Under the front end of a spin coater's lid frame, 380 mm from the hinge pin, this part carries the tongue that enters the guard lock, and it is what lands on a fixed stop bolt when the lid shuts. From the frame's flat underside and a point on its centreline, the bolt's 8 mm hexagon head waits 40 mm straight below; the tongue is 3 mm thick with its mid-plane 21.5 mm to one side, and has M4 screw holes 28.3 mm down and 3.1 mm forward, and 15.5 mm down and 5.4 mm forward, while the frame has two M5 clearance holes 8 mm in front of and behind the point. A 100 N pull on the locked lid's handle puts 92 N on the tongue, the glass pane's edge is 33 mm behind the point, the lid should stay light for its friction hinges, and 200 a year are wanted.

The block is 40 mm high, because that is the drop from frame to stop bolt. It is also 40 mm wide, so its side face lies 20 mm out and the tongue screwed to it has its mid-plane at 21.5 mm. Both sizes come straight from 40 mm square bar, sawn 30 mm long, then drilled and tapped in a jig.

The width helps against the tongue's off-centre pull, which tries to lever the block off the frame about its far edge. The two M5 screws see 92 × 40.5 / 19 = 196 N together.

The M4 holes for the tongue are drilled only 11.5 mm deep, which leaves 6 mm of metal before the M5 holes. Their slanted line sets the tongue to the lock's angle, so the block stays square.

In 6061 it weighs 127 g. Steel would weigh about 370 g and, 380 mm from the pin, add 0.9 N m for the hinges to hold.

CAD program (OpenSCAD, mm):

```openscad
// Striker. Under the lid frame's front end: it lands on the stop bolt, and carries the lock's tongue.
// Drawn where it sits in the machine with the lid shut: the point on the frame's underside
// is at (0, LOCK_Y, ARM_Z) = (0, -190, 158), +Z is up and -Y is forward.

$fn = 96;

RIM_Z = 119;
// Screws: diameter, pitch, thread depth, core diameter, drilled depth
M4_SHORT = [4, 0.7, 9.5, 3.3, 11.5];
M5 = [5, 0.8, 15, 4.2, 18];
LID_T = 7;
HANGER_L = 29;
LID_BUSH_T = 1.5;
FLOAT = 1.5;
POST_R = 1;
STEM_L = LID_T + 2 * (LID_BUSH_T + FLOAT);
STEM_Z = RIM_Z - LID_BUSH_T - FLOAT;
ARM_Z = STEM_Z + STEM_L + HANGER_L;
LOCK_Y = -190;
LOCK_Z = 112;
LOCK_LEAN = 10;
TONGUE_SCREWS = [18, 31];
STRIKER = [40, 30, 40];
STRIKER_PITCH = 16;
eps = 0.01;

// A tapped hole down from the origin.
module tapped(screw) {
    deep = screw[2];
    drilled = screw[4];
    translate([0, 0, -deep])
        cylinder(d = screw[0], h = deep + eps);
    translate([0, 0, -drilled])
        cylinder(d = screw[3], h = drilled + eps);
}

module striker() {
    difference() {
        translate([0, LOCK_Y, ARM_Z - STRIKER[2] / 2])
            rotate([90, 0, 0])
                linear_extrude(height = STRIKER[1], center = true)
                    offset(r = POST_R)
                        offset(delta = -POST_R)
                            square([STRIKER[0], STRIKER[2]], center = true);

        for (s = [-1, 1])
            translate([0, LOCK_Y + s * STRIKER_PITCH / 2, ARM_Z])
                tapped(M5);

        translate([0, LOCK_Y, LOCK_Z])
            rotate([LOCK_LEAN, 0, 0])
                for (z = TONGUE_SCREWS)
                    translate([STRIKER[0] / 2, 0, z])
                        rotate([0, 90, 0])
                            tapped(M4_SHORT);
    }
}

striker();
```
